This body carries two grippers on a swivel head's shaft. Distances run forward from the drive housing's face.
- Gripper faces: square to each other, 45° to the axis, meeting on it at 58 mm. Pattern centre 38.5 mm along each face: four M6 on 40 × 52 mm, two M6 midway with 10 mm sleeve seats 3 mm deep. M3 air ports at 34.5 mm, 10 mm either side.
- Shaft: flange 28.48 mm across, face at 5.5 mm, M5 threads at y ±9, dowel at z 9.3, air at y ±3.3, z ±4.4, a 5.2 mm cable on the axis.
- The housing's bearing collar, 40 mm across, stands out 2.5 mm.
- Two switches, 6.5 × 9 mm, face back at 1.5 mm, y ±31.5, z −10.5.
- Two socket blocks, 11.5 mm high with boards inside, on opposite sides: M3 screws at 6 mm, y ±23, wired to the cable.
- Wiring seals: an O-ring under each block, a rubber sleeve round the cable from 9.5 to 15.5 mm, a bush on each switch lead, and in the tip a 5.96 × 24 mm plug with an O-ring, locked by two M4 set screws at 38 mm, behind the O-ring, their threads sealed with anaerobic compound.

Loads: 800 N thrust, 10.4 N m tilt, air at 8 bar. Swept circle 140 mm; wiring sealed to IP65. 300 a year.

The gripper faces fix a wedge, and I hollow it from both sides for the wiring. It is 108 mm across and 64 mm deep, so its corners sweep 126 mm. Pockets 10.5 mm deep take the socket blocks and leave 8 mm walls behind the gripper faces, enough for M6 threads.

Below each pocket a 6 mm well gives the board's plugs room. A 12.5 × 10 mm way joins the wells and lets a finished plug through. Slanted drillings bring the switch leads into the lower well.

The M5 hub screws go in from the tip. Their heads seat at 35.5 mm, and the long shanks reach past the cable way. The pilot and a dowel hole locate the body. A shallow 41 mm recess laps over the housing's collar and keeps chips from the bearing.

It is milled from a sawn 6061-T6 wedge, with the gripper faces cut on an angle plate located by the pilot, then hard anodised with the pilot, the reamed holes and the threads masked. The coat would close a bore by about 0.05 mm, and the pilot has only 0.02 mm of play on the flange.

The part in FreeCAD (millimetres):

```python
"""Swivel body. x = 0 is the drive housing's face, and forward is -x: 58 mm forward is x = -58."""

import math

import FreeCAD as App
import Part
from FreeCAD import Vector

ROOT2 = math.sqrt(2)
PX = (1, 0, 0)
NX = (-1, 0, 0)
PZ = (0, 0, 1)
BOTH = (1, -1)
WIDTH = 64
HALF = WIDTH / 2
EDGE = 0.4
PITCHES = {3: 0.5, 4: 0.7, 5: 0.8, 6: 1, 8: 1, 10: 1}  # M8 and M10 are fine threads
COLLAR_D = 40  # carries the front bearing's seat on to the bearing's full width
PASSAGE_D = 2.5
RING_SEAT = 0.75  # depth for an O-ring of 1 mm cord
FLANGE_X = -5.5
FLANGE_D = 28.5
CABLE_BORE = 5.6
HUB_SCREW_Y, HUB_DOWEL_Z = 9, 9.3
FEED_Y = 3.3
FEED_Z = 4.4
FEED_RING = (2.5, 1)  # O-ring at the flange
FEED_SIDES = ((-1, -1), (1, -1), (1, 1), (-1, 1))  # passages 1 to 4
BOLT_PITCH, BOLT_ROW_Z = 20, 26
SLEEVE_SEAT = (10, 3)  # for 10 mm centring sleeves
BODY_BASE, BODY_TIP, BODY_APEX, BODY_END_Y = -1.5, -52.5, -58, 54
BODY_WALL, POCKET_R = 8, 4
POCKET_Z = 21.5  # the pockets' floors
GRIPPER_CENTRE, GRIPPER_AIR_AT, GRIPPER_AIR_Z = 38.5, 34.5, 10  # from the apex along the face
HUB_SCREW_SEAT_X, HUB_SCREW_SEAT_D = -35.5, 10
BEARING_ROOM = (COLLAR_D + 1, 1.5)  # laps over the housing's collar, which keeps chips off the bearing's seal
WELL_Z = 15.5  # floor of the wiring well under each socket block
CABLE_WAY_X, CABLE_WAY_L, CABLE_WAY_W = -22.25, 12.5, 10  # joins the wells, passes a harness plug and holds the cores' service loops
PLUG_BORE, SLEEVE_L = 6, 6
TIP_LOCK_X, TIP_LOCK_RELIEF = -38, (4.5, 9)
GRIPPER_RISER_X = BODY_APEX + GRIPPER_AIR_AT * ROOT2 - FEED_Y
SWITCH_Y, SWITCH_Z, SWITCH_HOLE = 31.5, -10.5, 6.6
SWITCH_LOCK_X = -6
LEAD_HOLE_X, LEAD_HOLE_D, LEAD_HOLE_SLANT, LEAD_HOLE_L = -14.5, 5, 25, 20  # from the lower well to the room behind each switch; it passes the switch's plug
BLOCK_BASE = -2
BLOCK_APEX = -35.5
BLOCK_SCREW_X = -6
BLOCK_SCREW_Y = 23
BLOCK_WALL = 3.2
BLOCK_ROOM_Y = 17.5
BLOCK_ROOM_R = 3.2
JACKET_END_X = -15.5


class Holes:
    """A pattern of like holes. Depths are measured from the face, to the end of the full diameter."""

    def __init__(
        self,
        name,
        at,
        into,
        d,
        depth,
        thread=0,
        thread_depth=0,
        seat=(),  # flat counterbore: diameter, depth
        lead=0.25,  # chamfer at the mouth
        reamed=False,
        point=140,  # the drill's point; 180 leaves a flat floor
        clear=0,  # the counterbore goes on so far outside a slanted face
    ):
        self.name, self.at, self.into = name, at, into
        self.d, self.depth = d, depth
        self.thread, self.thread_depth = thread, thread_depth
        self.seat, self.lead, self.reamed = seat, lead, reamed
        self.point, self.clear = point, clear


def tapped(name, at, into, size, thread_depth, depth=None, **more):
    pitch = PITCHES[size]
    return Holes(name, at, into, round(size - pitch, 2), depth or thread_depth + 2 * pitch, size, thread_depth, **more)


def drilled(name, at, into, d, depth, lead=0):
    """A plain passage for a switch's lead, drilled in a jig."""
    return Holes(name, at, into, d, depth, lead=lead, point=118)


def ring_seat(ring):
    return (ring[0] + 2 * ring[1], RING_SEAT)


def revolved(outline, at, into):
    """A solid from (radius, depth) points, turned about the hole's axis."""
    p, axis = Vector(*at), Vector(*into)
    if axis.x == 0:
        across = Vector(1, 0, 0)
    else:
        across = Vector(0, 0, 1 if p.z >= 0 else -1)
    points = [p + across * r + axis * depth for r, depth in outline]
    tool = Part.Face(Part.makePolygon(points + points[:1])).revolve(p, axis, 360)
    if tool.Volume < 0:
        tool.reverse()
    return tool


def cut_holes(shape, patterns):
    """Cuts the patterns out of the shape."""
    for h in patterns:
        steps = [(d / 2, depth) for d, depth in (h.seat or (0, 0), (h.thread, h.thread_depth), (h.d, h.depth)) if d]
        steps = [s for k, s in enumerate(steps) if k == 0 or s[1] > steps[k - 1][1]]
        outline, top = [(0, -h.clear), (steps[0][0] + h.lead, -h.clear)], h.lead or None
        for r, depth in steps:
            if top is not None:
                outline.append((r, top))
            if depth > (top or 0):
                outline.append((r, depth))
            top = depth
        outline.append((0, max(top, h.lead) + (h.d / 2 / math.tan(math.radians(h.point / 2)) if h.point < 180 else 0)))
        shape = shape.cut([revolved(outline, p, h.into) for p in h.at])
    return shape


def rounded(corners, z):
    """A face at height z from corners (u, v) or (u, v, radius)."""
    points = [Vector(c[0], c[1], z) for c in corners]
    edges, ends = [], []
    for k, c in enumerate(corners):
        p = points[k]
        if len(c) == 2:
            ends.append((p, p))
            continue
        r = c[2]
        a = (points[k - 1] - p).normalize()
        b = (points[(k + 1) % len(points)] - p).normalize()
        half = a.getAngle(b) / 2
        start, end = p + a * (r / math.tan(half)), p + b * (r / math.tan(half))
        middle = p + (a + b).normalize() * (r / math.sin(half) - r)
        edges.append(Part.Arc(start, middle, end).toShape())
        ends.append((start, end))
    for k in range(len(ends)):
        edges.append(Part.makeLine(ends[k - 1][1], ends[k][0]))
    return Part.Face(Part.Wire(Part.sortEdges(edges)[0]))


POCKET_APEX = BODY_APEX + BODY_WALL * ROOT2
BODY_OUTLINE = [(BODY_BASE, -BODY_END_Y), (BODY_BASE, BODY_END_Y), (BODY_APEX + BODY_END_Y, BODY_END_Y), (BODY_TIP, BODY_TIP - BODY_APEX),
                (BODY_TIP, BODY_APEX - BODY_TIP), (BODY_APEX + BODY_END_Y, -BODY_END_Y)]
BODY_POCKET = [(POCKET_APEX, 0, POCKET_R), (POCKET_APEX + WIDTH, -WIDTH), (POCKET_APEX + WIDTH, WIDTH)]


def block_shape(inset, end_y, radius):
    """The socket block's outline, set in from its outside."""
    apex, base = BLOCK_APEX + inset * ROOT2, BLOCK_BASE - inset
    return [(base, -end_y, radius), (base, end_y, radius), (apex + end_y, end_y, radius), (apex, 0, radius), (apex + end_y, -end_y, radius)]


BLOCK_ROOM = block_shape(BLOCK_WALL, BLOCK_ROOM_Y, BLOCK_ROOM_R)  # the outline of the board's room


def into_lead_hole(side):
    return (0, side * math.cos(math.radians(LEAD_HOLE_SLANT)), math.sin(math.radians(LEAD_HOLE_SLANT)))


def on_lead_hole(side, back):
    """A point on the lead hole's axis, so far from the switch's."""
    return tuple(a - back * b for a, b in zip((LEAD_HOLE_X, side * SWITCH_Y, SWITCH_Z), into_lead_hole(side)))


def on_gripper_face(side, along, z):
    return (BODY_APEX + along / ROOT2, side * along / ROOT2, z)


def into_gripper_face(side):
    return (1 / ROOT2, -side / ROOT2, 0)


def feeds(x):
    return [(x, a * FEED_Y, b * FEED_Z) for a, b in FEED_SIDES]


BODY_PILOT = Holes("pilot for the pinion's flange", [(BODY_BASE - BEARING_ROOM[1], 0, 0)], NX, FLANGE_D, BODY_BASE - BEARING_ROOM[1] - FLANGE_X, lead=0.4, point=180)
BODY_SCREW_SEATS = Holes("hub screw seats", [(BODY_TIP, s * HUB_SCREW_Y, 0) for s in BOTH], PX, HUB_SCREW_SEAT_D, HUB_SCREW_SEAT_X - BODY_TIP, lead=0, point=180, clear=1)
BODY_HOLES = [
    Holes("hub screws", [(FLANGE_X, s * HUB_SCREW_Y, 0) for s in BOTH], NX, 5.5, FLANGE_X - HUB_SCREW_SEAT_X + 0.5, lead=0),
    Holes("hub dowel", [(FLANGE_X, 0, HUB_DOWEL_Z)], NX, 3.03, 4.5, reamed=True),
    Holes("air inlets", feeds(FLANGE_X), NX, PASSAGE_D, FLANGE_X - GRIPPER_RISER_X, seat=ring_seat(FEED_RING), lead=0),
    Holes("cable throat", [(FLANGE_X, 0, 0)], NX, CABLE_BORE, FLANGE_X - JACKET_END_X - SLEEVE_L + 1, lead=0),
    Holes("switch bores", [(BODY_BASE, s * SWITCH_Y, SWITCH_Z) for s in BOTH], NX, SWITCH_HOLE, BODY_BASE - BODY_APEX - SWITCH_Y + SWITCH_HOLE / 2 + 0.5),
    Holes("plug bore", [(BODY_TIP, 0, 0)], PX, PLUG_BORE, JACKET_END_X + SLEEVE_L + 0.5 - BODY_TIP, lead=0.5, reamed=True),
    tapped("switch lock threads", [(SWITCH_LOCK_X, s * SWITCH_Y, -POCKET_Z) for s in BOTH], PZ, 3, POCKET_Z + SWITCH_Z - 1.5, POCKET_Z + SWITCH_Z),
]
for s in BOTH:
    BODY_HOLES += [
        tapped("gripper threads", [on_gripper_face(s, GRIPPER_CENTRE + k * BOLT_PITCH, t * BOLT_ROW_Z) for k in BOTH for t in BOTH], into_gripper_face(s), 6, BODY_WALL, BODY_WALL),
        tapped("centring seats", [on_gripper_face(s, GRIPPER_CENTRE, t * BOLT_ROW_Z) for t in BOTH], into_gripper_face(s), 6, BODY_WALL, BODY_WALL, seat=SLEEVE_SEAT, reamed=True),
        # the gripper air ports' drill goes on to the risers
        tapped("gripper air ports", [on_gripper_face(s, GRIPPER_AIR_AT, t * GRIPPER_AIR_Z) for t in BOTH], into_gripper_face(s), 3, 5, GRIPPER_AIR_AT - FEED_Y * ROOT2, point=118),
        tapped("air risers", [(GRIPPER_RISER_X, t * FEED_Y, s * WELL_Z) for t in BOTH], (0, 0, -s), 3, 4, WELL_Z - FEED_Z + 0.5),
        tapped("block threads", [(BLOCK_SCREW_X, t * BLOCK_SCREW_Y, s * POCKET_Z) for t in BOTH], (0, 0, -s), 3, 7.5),
        tapped("plug lock thread", [(TIP_LOCK_X, 0, s * POCKET_Z)], (0, 0, -s), 4, POCKET_Z - 1, POCKET_Z, seat=TIP_LOCK_RELIEF),
    ]
LEAD_HOLES = [drilled("switch lead", [on_lead_hole(s, LEAD_HOLE_L + 1)], into_lead_hole(s), LEAD_HOLE_D, LEAD_HOLE_L) for s in BOTH]

body = rounded(BODY_OUTLINE, -HALF).extrude(Vector(0, 0, WIDTH))
body = body.makeChamfer(EDGE, [e for e in body.Edges if abs(abs(e.CenterOfMass.z) - HALF) < 1e-6])
for z in (POCKET_Z, -HALF):  # pockets for the socket blocks
    body = body.cut(rounded(BODY_POCKET, z).extrude(Vector(0, 0, HALF - POCKET_Z)))
for z in (WELL_Z, -POCKET_Z):  # wiring wells
    body = body.cut(rounded(BLOCK_ROOM, z).extrude(Vector(0, 0, POCKET_Z - WELL_Z)))

# cable way
r = CABLE_WAY_W / 2
x1, x2 = CABLE_WAY_X - CABLE_WAY_L / 2 + r, CABLE_WAY_X + CABLE_WAY_L / 2 - r
cable_way = Part.Wire([
    Part.makeLine(Vector(x1, -r, -WELL_Z), Vector(x2, -r, -WELL_Z)),
    Part.Arc(Vector(x2, -r, -WELL_Z), Vector(x2 + r, 0, -WELL_Z), Vector(x2, r, -WELL_Z)).toShape(),
    Part.makeLine(Vector(x2, r, -WELL_Z), Vector(x1, r, -WELL_Z)),
    Part.Arc(Vector(x1, r, -WELL_Z), Vector(x1 - r, 0, -WELL_Z), Vector(x1, -r, -WELL_Z)).toShape(),
])
body = body.cut(Part.Face(cable_way).extrude(Vector(0, 0, 2 * WELL_Z)))

body = cut_holes(body, [Holes("bearing room", [(BODY_BASE, 0, 0)], NX, *BEARING_ROOM, lead=0, point=180), BODY_PILOT, BODY_SCREW_SEATS])
body = cut_holes(body, BODY_HOLES + LEAD_HOLES)

result = body.removeSplitter()
Part.show(result)
```
